Until a cable is plugged in, the fibre port of an optical module needs a cover that fingers can pull out. All depths are from the port's mouth, in mm. The mouth is 13.1 wide and 9.3 high in a nose 14.8 wide. Inside, a bore 9.7 x 5.05 runs from 3.8 to a wall at 10.7. Two sprung hooks, 8.5 apart, catch at 2.2. The polished fibre end, 6.4 x 2.5, lies at 10.5, and two 0.7 pins stand out of it to 8.0; nothing may touch the polished face. Handle rails 15 apart run forward on both sides. It ships with every module, 100,000 a year.

Rubber can be tight in the bore without scratching it or needing close tolerances, so the plug is moulded EPDM. The mould parts along its middle, and a slide forms the pocket.

The nose is 9.5 x 5.4. It is 0.35 higher than the bore and grips there, while its sides stay free. It reaches 10.7 deep, to the wall. A pocket 6.8 x 3.3 and 3.1 deep shuts round the fibre end, and its floor stays 0.4 from the pins. It has 0.2 on each side, and 0.4 above and below while the plug is free, as the bore presses the walls above and below the pocket in by 0.35 / 2 = 0.175 each. That leaves about 0.22 there. A pocket 2.9 high would keep only about 0.025, less than moulded rubber can hold, and the rubber could touch the polished face. Near the mouth the nose narrows to 8.4, and the hooks fall in and hold it.

A flange of 13.8 x 8 stops on the nose beside the mouth. It leaves part of the mouth's height open, which is acceptable as the pocket protects the fibres. Outside, a T-shaped handle has a head 1.4 wider than its neck all round, for the fingertips, and fits between the rails.

The part in CadQuery (millimetres):

```python
"""Dust plug. Origin: on the port's axis, in the face that meets the shell."""

import cadquery as cq

FRONT = -83.5
FERRULE_X = -73
CATCH = 8.3
HOOK_GAP = 8.5
FLANGE_X = FERRULE_X + 0.2
PLUG_FLANGE, PLUG_NECK, PLUG_HEAD, PLUG_NOSE = (2.9, 13.8, 8), (8.5, 7.2, 3.2), (2.4, 10, 6), (FLANGE_X - FRONT, 9.5, 5.4)
PLUG_POCKET = (3.1, 6.8, 3.3)  # shuts round the ferrule and its pins; the bore squeezes its height by 0.35


def symmetric(half):
    """A closed outline from its +y half."""
    return [*half, *[(x, -y) for x, y in reversed(half)]]


def block(x, size):
    """A block with rounded long edges, from x towards -x."""
    return (
        cq.Workplane("XY", origin=(x - size[0] / 2, 0, 0))
        .box(*size)
        .edges("|X")
        .fillet(0.5)
    )


neck_x = -PLUG_FLANGE[0]
head_x = neck_x - PLUG_NECK[0]

flange = block(0, PLUG_FLANGE).faces("<X").edges().fillet(0.25)
head = block(head_x, PLUG_HEAD).faces("<X or >X").edges().fillet(0.25)

# the neck's two roots
plug = (
    flange.union(block(neck_x, PLUG_NECK))
    .union(head)
    .faces("|X")
    .edges(
        cq.selectors.BoxSelector(
            (head_x - 0.1, -PLUG_NECK[1] / 2 - 0.1, -PLUG_NECK[2] / 2 - 0.1),
            (neck_x + 0.1, PLUG_NECK[1] / 2 + 0.1, PLUG_NECK[2] / 2 + 0.1),
        )
    )
    .fillet(0.9)
)

# tight in the bore, with a neck for the hooks
length, width, height = PLUG_NOSE
catch, neck = FERRULE_X - CATCH - FRONT, HOOK_GAP / 2 - 0.05
nose = (
    cq.Workplane("XY")
    .polyline(symmetric([(0, neck), (catch - 0.25, neck), (catch + 0.25, width / 2), (length, width / 2)]))
    .close()
    .extrude(height / 2, both=True)
    .faces(">X")
    .edges()
    .chamfer(0.4)
)
pocket = (
    cq.Workplane("YZ", origin=(length, 0, 0))
    .rect(*PLUG_POCKET[1:])
    .extrude(-PLUG_POCKET[0])
    .edges("|X")
    .fillet(0.4)
)

result = plug.union(nose.cut(pocket))
```
